At the end of a belt drive, an idler pulley runs in an aluminium block whose outer face is open, and that opening needs closing against glue mist. With the pulley's axis as datum, the block's face spans 21 either side and from 25 below to 26 above; its pocket is 30 wide and 40 high. M3 threads wait at ±17 across and ±21 up. Two M3 screws at ±18 across, level with the axis, pull the pulley's axle outward to tension the belt; their heads bear on this part with up to 700 N together. At full tension travel the pulley comes within 2.5 mm of the block's face. Each machine has three such ends, which makes 180 a year.

This cover is also the seat for the tension screws, so it is a plate and not a thin cap. I cut it by laser from 3 mm 5052-H32 and anodise it black. It matches the block's face at 42 × 51, with 2 mm corner radii.

It can stay flat, because the pulley never comes closer than 2.5 mm to the face. Four 3.4 mm holes near the corners hold it on.

The two tension holes lie over the middle of the block's 6 mm side walls. The screw heads, 5.7 across, therefore press the plate against solid metal and don't bend it over the pocket. Each head carries 350 N on about 16 mm², or 21 MPa, which this alloy bears easily. Every hole is a plain clearance hole, so the laser finishes the part in one cut.

The model, in build123d:

```python
"""Narrow idler cover."""

import itertools
from collections import namedtuple
from build123d import *

CLEAR = {3: 3.4, 4: 4.5, 5: 5.5, 6: 6.6, 8: 9}
Size = namedtuple("Size", "name width keel cavity channel strip housing carriage load_x load_y wiper_y")
NARROW = Size("Narrow", width=40, keel=0, cavity=34, channel=28, strip=26, housing=(53, 42), carriage=(84, 72), load_x=(22, 36), load_y=31, wiper_y=25)
STRIP_Z = (51, 53)
PULLEY_Z = 25
TENSION_Y = 18
HOUSING_R = 2
COVER_T = 3
COVER_EDGE = 4
DOWN = (Align.CENTER, Align.CENTER, Align.MAX)
CUT = Mode.SUBTRACT
RIGHT = (1, 0, 0)
BACK = (0, 1, 0)
ABOVE = (0, 0, 1)


def at(point, z=ABOVE, x=None):
    """A place at point whose z axis looks along z."""
    return Plane(point, x_dir=x or (BACK if z[0] else RIGHT), z_dir=z).location


def both(value, middle=0):
    return middle - value, middle + value


def grid(xs, ys, zs):
    """All points that these coordinates give; each is one number or several."""
    return list(itertools.product(*[v if isinstance(v, (tuple, list)) else [v] for v in (xs, ys, zs)]))


def block(xs, ys, zs, mode=Mode.ADD):
    with Locations((sum(xs) / 2, sum(ys) / 2, sum(zs) / 2)):
        Box(abs(xs[1] - xs[0]), abs(ys[1] - ys[0]), abs(zs[1] - zs[0]), mode=mode)


def drilled(points, face, d, depth):
    """Holes from points on a face that looks along face."""
    with Locations(*[at(p, face) for p in points]):
        Cylinder(d / 2, depth, align=DOWN, mode=CUT)


def cover_holes(size):
    """Across and up, from the pulley's axis."""
    return list(itertools.product(both(size.housing[1] / 2 - COVER_EDGE), both(PULLEY_Z - COVER_EDGE)))


size = NARROW
tension = True

with BuildPart() as piece:
    block(both(size.housing[1] / 2), (-PULLEY_Z - size.keel, STRIP_Z[0] - PULLEY_Z), (0, COVER_T))
    fillet(piece.edges().filter_by(Axis.Z), HOUSING_R)
    drilled([(*p, COVER_T) for p in cover_holes(size)] + grid(both(TENSION_Y), 0, COVER_T) * tension, ABOVE, CLEAR[3], COVER_T)

result = piece.part
```
